A fork and an eye of a robot's arm swing on this axle; with four joints per robot, 2,400 are needed a year. From the joint's middle, the fork's cheeks run from 85 to 140 on both sides, bored 70. Two taper roller bearings of 50 bore have the backs of their inner rings at ±66.75, and a 70 mm seal lip runs at 69 to 79. On the far side a sleeve, 70 outside with a 50 mm socket reaching from 66.75 to 110, backs the bearing; an M16 screw through its floor draws the axle in. Between the inner rings, from -46.75 to 46.75, a ground tube takes the screw's force past the rollers. The near cheek has four M6 threads on a 92 circle. The worst joint loads the axle with about 70 kN across it. It must come out for service.

Half of 70 kN acts at each bearing, about 56 mm from the middle of the cheek. That bends the 50 mm section with 2,000 N m, or 160 MPa, so I choose 42CrMo4, turned, then induction hardened and ground where bearings and seal sit.

The pin steps down in the order in which it enters. Its end is 49.96 mm and slides into the sleeve. The bearing length is 50.02, a light press. A 69.96 collar fills the near cheek, carries the seal lip, and its step pushes on the inner ring at 66.75. The bearing length meets that step in a radius of 1 mm: no wheel can grind a sharp corner, and it would be a notch where the pin still bends with 130 MPa (35 kN at 45.75 mm). The inner ring's own 1.5 mm corner clears the radius.

The pin ends at 105, leaving 5 mm before the socket's floor, so the M16 screw clamps the inner rings and the tube between them, and does not bottom. A head 112 across and 12 thick takes four sunk M6 screws, which keep the pin from turning.

The part in OpenSCAD (millimetres):

```openscad
// Large pin.

$fn = 192;

FIT = 0.04;
PITCH = 2;        // M16
TAP_DRILL = 14;   // M16
CLEARANCE = 6.6;  // M6
SPOT = 12;        // M6

BIG_BEARING = [50, 90, 21.75, 20, 17];  // bore, outside, width in all, of the cone, of the cup
BIG_SEAL = [70, 90, 10];
FORK_OUT = 140;
BIG_SHOULDER = 45;
PIN_HEAD = 112;
PIN_HEAD_THICK = 12;
PIN_BOLTS = 4;
PIN_BOLTS_PCD = 92;
CONE_BACK = BIG_SHOULDER + BIG_BEARING[2];
PIN_END = -105;
K5 = 0.02;     // what a bearing's seat is larger than its bore
PIN_ROOT = 1;  // radius where the bearing's seat meets the collar; the inner ring's corner of 1.5 clears it
BIG_R = (BIG_BEARING[0] + K5) / 2;
BIG_END_R = (BIG_BEARING[0] - FIT) / 2;
COLLAR_R = (BIG_SEAL[0] - FIT) / 2;
PIN_TOP = FORK_OUT + PIN_HEAD_THICK;
PIN_SCREW_SEAT = PIN_TOP - 6.5;
eps = 0.5;

// The turned profile (r, z).
BIG_PIN = concat(
    [
        [0, PIN_END],
        [BIG_END_R - 1.5, PIN_END],
        [BIG_END_R, PIN_END + 1.5],
        [BIG_END_R, -CONE_BACK],
        [BIG_R, -CONE_BACK]
    ],
    [for (i = [0:16]) let (a = 180 - 90 * i / 16)
        [BIG_R + PIN_ROOT * (1 + cos(a)), CONE_BACK - PIN_ROOT * (1 - sin(a))]],
    [
        [COLLAR_R - 1.5, CONE_BACK],
        [COLLAR_R, CONE_BACK + 1.5],
        [COLLAR_R, FORK_OUT],
        [PIN_HEAD / 2 - 0.5, FORK_OUT],
        [PIN_HEAD / 2, FORK_OUT + 0.5],
        [PIN_HEAD / 2, PIN_TOP - 2],
        [PIN_HEAD / 2 - 2, PIN_TOP],
        [0, PIN_TOP]
    ]
);

// A tapped hole going up from the origin, with a drill point.
module tapped(size, deep) {
    r = TAP_DRILL / 2;
    drill_deep = deep + 2 * PITCH;
    rotate_extrude()
        polygon([
            [0, -eps],
            [size / 2, -eps],
            [size / 2, deep],
            [r, deep],
            [r, drill_deep],
            [0, drill_deep + 0.3 * TAP_DRILL]
        ]);
}

// A clearance hole through grip below the origin, with a flat seat cut down from above.
module spot_faced(grip, above) {
    cylinder(d = SPOT, h = above + eps);
    translate([0, 0, -grip - 2])
        cylinder(d = CLEARANCE, h = grip + 2 + eps);
}

difference() {
    rotate_extrude()
        polygon(BIG_PIN);

    translate([0, 0, PIN_END])
        tapped(16, 32);

    for (k = [0:PIN_BOLTS - 1])
        rotate([0, 0, (k + 0.5) * 360 / PIN_BOLTS])
            translate([PIN_BOLTS_PCD / 2, 0, PIN_SCREW_SEAT])
                spot_faced(6, 6.5);
}
```
